- Rides up and down in a lift frame and carries, well in front of it, the motor of a swinging gripper arm.
- Datum: the frame's mounting face x 0, x forward; middle plane y 0.
- Frame: back up to x 6, clear height 72 mm. The slider travels 40 mm and is stopped by the frame at both ends.
- Steel guide rods, 5 mm, at x 19, y ±11. A round bronze nut, 10 mm across and 12 mm long, at x 19, y 0.
- Motor: shaft axis at x 121, pointing down; 10 mm collar; flange holes at y ±17.5, flange ends at y ±21.5. The shaft is 18 mm long, and 10 mm of it must stand out below for the arm.
- A 4 x 16 mm stop pin at x 91.8 must stand out 8 mm below.
- Motor, arm and vial weigh about 2 N.
- Room: y ±24.
- 1,500 a year.

Acetal runs dry on steel, so the slider is its own bearing: two 5.08 mm bores on the 5 mm rods, with no bushes. It is milled from the solid.

The frame leaves 72 - 40 = 32 mm for the guided block. I use all of it, because the overhanging motor tilts the slider: 2 N x 102 mm = 204 N mm, which over 32 mm becomes only about 6 N on the rods. The block's ends meet the frame and end the stroke.

From its foot a flat boom runs forward. It is 8 mm thick, which leaves 10 mm of shaft below it, and 44 mm wide, so the motor's flange is carried to its ends. With 2 N at 90 mm from the block it sags 2 x 90³ / (3 x 2,700 x 1,877) = 0.1 mm.

Nut and pin are pressed into holes 0.08 mm undersize. The pin sits in the full 8 mm of the boom.

CAD program (FreeCAD, mm):

```python
"""Lift slider.

x = 0 is the frame's mounting face, but forward is -x here: the brief's x 19 is x -19. z = 0 is the slider's underside.
"""

from math import radians, sin

import FreeCAD as App
import Part
from FreeCAD import Vector

PIN_D = 4
TRAY_AT = (79, 81)
FRAME_D = 32
FRAME_W = 44
FRAME_H = 84
FRAME_T = 6
SPINDLE_X = -19
ROD_Y = 11
ROD_D = 5
LEAD_NUT = (10, 12)
EARS = [(0, -17.5), (0, 17.5)]
LIFT_AT, LIFT, BOOM_T = (200, 67), 40, 8
ARM_W = 16
ARM_SWING = 160
ARM_STOP = TRAY_AT[0] - LIFT_AT[0] + (ARM_W + PIN_D) / 2 / sin(radians(ARM_SWING)), 0


def pad(u, v, depth):
    return Part.makeBox(u[1] - u[0], v[1] - v[0], depth, Vector(u[0], v[0], 0))


def holes(d, depth, at):
    return [Part.makeCylinder(d / 2, depth + 2, Vector(x, y, -1)) for x, y in at]


def spots(middle, offsets):
    return [(middle[0] + a, middle[1] + b) for a, b in offsets]


RODS = [(SPINDLE_X, -ROD_Y), (SPINDLE_X, ROD_Y)]


def slider_bores(high):
    return holes(ROD_D + 0.08, high, RODS) + holes(LEAD_NUT[0] - 0.08, high, [(SPINDLE_X, 0)])


high, pivot = FRAME_H - 2 * FRAME_T - LIFT, (TRAY_AT[0] - LIFT_AT[0], 0)
width = (-FRAME_W / 2, FRAME_W / 2)
slider = pad((pivot[0] - 14, -FRAME_T - 1), width, BOOM_T)
slider = slider.fuse(pad((1 - FRAME_D, -FRAME_T - 1), width, high)).removeSplitter()

cuts = slider_bores(high)
cuts += holes(10.1, BOOM_T, [pivot])
cuts += holes(PIN_D - 0.08, BOOM_T, [ARM_STOP])
cuts += holes(3, BOOM_T, spots(pivot, EARS))
slider = slider.cut(cuts).removeSplitter()

result = slider
Part.show(result)
```
